Datum: the steering axis and the top of the deck; x runs astern.
- Job: keep fingers out of a steering chain, and hold the angle sensor that reads the stem.
- Chain: round a wheel at x 0, reaching 50 mm from its axis, and a pinion at x 187, reaching 27 mm.
- A magnet on the stem ends 41.3 above the deck. The sensor's nose reaches 5.5 below its flange and must end about 2 above the magnet, on the axis. Nose: 15 across. Two M3 screws, 44 apart across the machine.
- M4 threads in the deck at x -40 and 200, 74 each side.
- Servo screws, heads 3.3 high and 10.5 across, lie 32 from the pinion's axis; one is straight astern.
- 300 a year.

This is a guard and a sensor bracket in one, so I fold it from a single 2 mm steel blank: a top-hat section with feet, and a flap turned down at each end.

The sensor sets the height. 41.3 + 2.2 + 5.5 puts the top at 49 mm. The inside is 114 mm wide, which clears the chain on the large wheel by 7 mm a side.

The end flaps stop 4 mm above the deck. The rear one stands over the edge of a servo screw's head, which is 3.3 mm high and passes under it, and no finger gets through the gap.

A folded part won't put the sensor on the axis by itself. The foot holes are therefore 5.5 mm for M4 screws, so the whole cover can be shifted half a millimetre or more until the sensor is centred. The nose passes a 16 mm hole.

The model, in CadQuery:

```python
"""Steering cover. The origin is on the floor under the rear axle: the steering axis stands at x -1020, and the top of the deck lies at z 431."""

import cadquery as cq

SIDES = (-1, 1)
CLEAR = {3: 3.4, 4: 4.5, 5: 5.5, 6: 6.6, 8: 9, 10: 11}
SKIN = 5
FOOT_Z = 436
PLATE = 4
THIN = 2
DECK_Z = FOOT_Z - SKIN
STEER_X = -1020
STEER_COVER_X, STEER_COVER_Z, STEER_COVER_W = (-1080, -800), 480, 118
ENCODER_PITCH = 44
STEER_COVER_SCREWS = [(x, s * 74) for x in (-1060, -820) for s in SIDES]


def make_steering_cover():
    y, top, edge = STEER_COVER_W / 2, STEER_COVER_Z, STEER_COVER_SCREWS[1][1] + 10

    # each bend has an inside radius of THIN and an outside radius of 2 * THIN
    cover = (
        cq.Workplane("YZ", origin=(STEER_COVER_X[0], 0, 0))
        .polyline([
            (-edge, DECK_Z), (-y + THIN, DECK_Z), (-y + THIN, top - THIN),
            (y - THIN, top - THIN), (y - THIN, DECK_Z), (edge, DECK_Z),
            (edge, DECK_Z + THIN), (y, DECK_Z + THIN), (y, top),
            (-y, top), (-y, DECK_Z + THIN), (-edge, DECK_Z + THIN),
        ])
        .close()
        .extrude(STEER_COVER_X[1] - STEER_COVER_X[0])
        .edges("|X and (not (<Z or >Z))")
        .filter(lambda e: abs(e.Center().y) < edge - 1)
        .fillet(THIN)
        .edges("|X and (<Z or >Z)")
        .filter(lambda e: abs(e.Center().y) < edge - 1)
        .fillet(2 * THIN)
    )

    # the ends keep fingers from the chain
    front, back, low = STEER_COVER_X[0] - 2.5 * THIN, STEER_COVER_X[1] + 2.5 * THIN, DECK_Z + PLATE
    ends = (
        cq.Workplane("XZ")
        .polyline([
            (front, low), (front, top), (back, top), (back, low),
            (back - THIN, low), (back - THIN, top - THIN),
            (front + THIN, top - THIN), (front + THIN, low),
        ])
        .close()
        .extrude(y - 2.5 * THIN, both=True)
        .edges("|Y and (not (<Z or >Z))")
        .fillet(THIN)
        .edges("|Y and >Z")
        .fillet(2 * THIN)
    )
    cover = cover.union(ends)

    foot_plane = cq.Workplane("XY", origin=(0, 0, DECK_Z + THIN))
    top_plane = cq.Workplane("XY", origin=(STEER_X, 0, STEER_COVER_Z))
    return (
        cover
        .copyWorkplane(foot_plane)
        .pushPoints(STEER_COVER_SCREWS)
        .hole(CLEAR[5], THIN)  # wide, to centre the encoder
        .copyWorkplane(top_plane)
        .pushPoints([(0, 0)])
        .hole(16, THIN)
        .copyWorkplane(top_plane)
        .pushPoints([(0, s * ENCODER_PITCH / 2) for s in SIDES])
        .hole(CLEAR[3], THIN)
    )


result = make_steering_cover()
```
